A battery pack lies in a bay under a robotic mower, held up by a screwed hatch. Something must take up the space above it and stop it rattling.

Measured from the middle of the bay's roof:
- The roof is flat, 76 x 59 mm.
- A 17 mm hole for the battery's plug is centred 22 mm to one side and 13.5 mm back; it must stay free.
- The pack's top is 70 x 56 mm, but its long edges are rounded to 7 mm, so only 42 mm of the width is flat.
- The gap between roof and pack is 2.8 mm with the hatch closed.
- The pack weighs 0.35 kg and is changed by the owner, so the part must stay in the bay.
- The mower may be turned over, and its parcel dropped.

One per mower, 30,000 a year.

The gap varies with several mouldings, so a soft part suits it better than a rib. I cut a pad from 4 mm foam with an adhesive back. It sticks to the roof and stays there when the pack comes out.

Closed to 2.8 mm it is squeezed 30%. It measures 16 x 40 mm: 40 mm keeps it on the pack's 42 mm flat, and 16 mm leaves 5.5 mm to the edge of the plug's hole. With a foam that presses at about 30 kPa at that squeeze, 640 mm² gives 19 N, over five times the pack's weight of 3.4 N, so it stays put when the mower lies on its back.

A hard drop can still squash the pad flat; the foam's grade is to be settled by a parcel test. The corners are rounded to 3 mm. A rule die cuts it in one stroke.

The part in CadQuery (millimetres):

```python
"""Battery pad, drawn uncompressed: x to the side, y back, z up. Its glued face, at z = 4, lies on the bay's roof; the origin is under the roof's middle."""

import cadquery as cq

CUSHION_T = 4

result = cq.Workplane("XY").rect(16, 40).extrude(CUSHION_T).edges("|Z").fillet(3)
```
